- Job: keep a guitar's flat 3 mm plywood back from bowing where it rests against the player, near the widest part of the body.
- Datum: centreline, with z = 0 at the back's inner face; x runs across; mm.
- The brace lies straight across the back, glued along its length.
- Each end enters a notch in a lining, 7.1 wide and 5 high from z = 0. The notch runs from the lining's inner face at x = ±174 to the side's inner face at x = ±177.7.
- There the sides aren't square to the brace: they lean 15 degrees, closing in toward the neck.
- The ends also locate the back during gluing, and must never hold it off the sides.
- Room above the back: 30.
- Load: a body or hand leaning on the back; no figure is set.
- 6,000 a year.

A long, light beam glued to a thin sheet suits spruce with its grain lengthwise. The notches fix the width at 7; the height is free, and 13 gives (13/7)³, about six times, the stiffness of a square 7 x 7 strip.

The ends drop to flat tongues 4.5 high (TUCK_H in the model), which leaves 0.5 over them in the notches. At the notches' full 5 there would be no gap, and a tongue slightly thick, or a notch slightly shallow, would hold the back off the sides. Each tongue starts about 3 before the lining, so the curve never touches the notch's edge. From there a 55 long sweep rises to full height, which spreads the change in stiffness instead of leaving a step to crack.

Along its middle, the brace is about 354 long. Its ends are mitred at 15 degrees to follow the sides and stop 0.5 short of them, so a brace cut slightly long still lets the back sit down. Only the flanks of the tongues locate the back.

The model, in FreeCAD:

```python
"""Long back brace, in its place in the guitar.

x runs across from the centreline, y from the top's outer face toward the back,
z from the tip of the tail's strap button toward the neck. The glue face, which is
z = 0 in the brief, lies at y = 82 here, and the brace's height runs toward -y.
"""

from math import atan2, cos, radians, sin, tan
import FreeCAD as App
import Part
from FreeCAD import Vector

DEPTH = 85
PLATE_T = 3  # top and back are flat, not domed
BRACE_W = 7
BRACE_H = 13
SCALLOP = 55
TUCK_H = 4.5  # ends that are let into the linings: height, 0.5 less than their notches
BACK_BRACE_Y = 93 + 87
BUTTON_H = 10

# The length out to each end of the brace, and its mitre, which follows the side.
length, mitre = 177.2, 15
slant = BRACE_W / 2 * tan(radians(mitre))
tongue = 171

glue_y = DEPTH - PLATE_T
brace_z = BACK_BRACE_Y + BUTTON_H

outline = Part.makePolygon([
    Vector(-length - slant, glue_y, brace_z - BRACE_W / 2),
    Vector(length + slant, glue_y, brace_z - BRACE_W / 2),
    Vector(length - slant, glue_y, brace_z + BRACE_W / 2),
    Vector(-length + slant, glue_y, brace_z + BRACE_W / 2),
    Vector(-length - slant, glue_y, brace_z - BRACE_W / 2),
])
brace = Part.Face(outline).extrude(Vector(0, -BRACE_H, 0))

# The free edge of the brace toward each end: it falls to a flat tongue, which goes into the lining.
rise = BRACE_H - TUCK_H
radius = (SCALLOP**2 + rise**2) / (2 * rise)  # the arc leaves the tongue at a tangent
half_angle = atan2(rise, SCALLOP)
z0 = brace_z - BRACE_W

arc_start = Vector(tongue, glue_y - TUCK_H, z0)
arc_mid = Vector(
    tongue - radius * sin(half_angle),
    glue_y - TUCK_H - radius * (1 - cos(half_angle)),
    z0,
)
arc_end = Vector(tongue - SCALLOP, glue_y - BRACE_H, z0)

arc = Part.Arc(arc_start, arc_mid, arc_end).toShape()
sides = Part.makePolygon([
    arc_end,
    Vector(tongue - SCALLOP, glue_y - 2 * BRACE_H, z0),
    Vector(length + BRACE_W, glue_y - 2 * BRACE_H, z0),
    Vector(length + BRACE_W, glue_y - TUCK_H, z0),
    arc_start,
])
scallop = Part.Face(Part.Wire([arc] + sides.Edges)).extrude(Vector(0, 0, 2 * BRACE_W))

result = brace.cut(scallop).cut(scallop.mirror(Vector(0, 0, 0), Vector(1, 0, 0)))
Part.show(result)
```
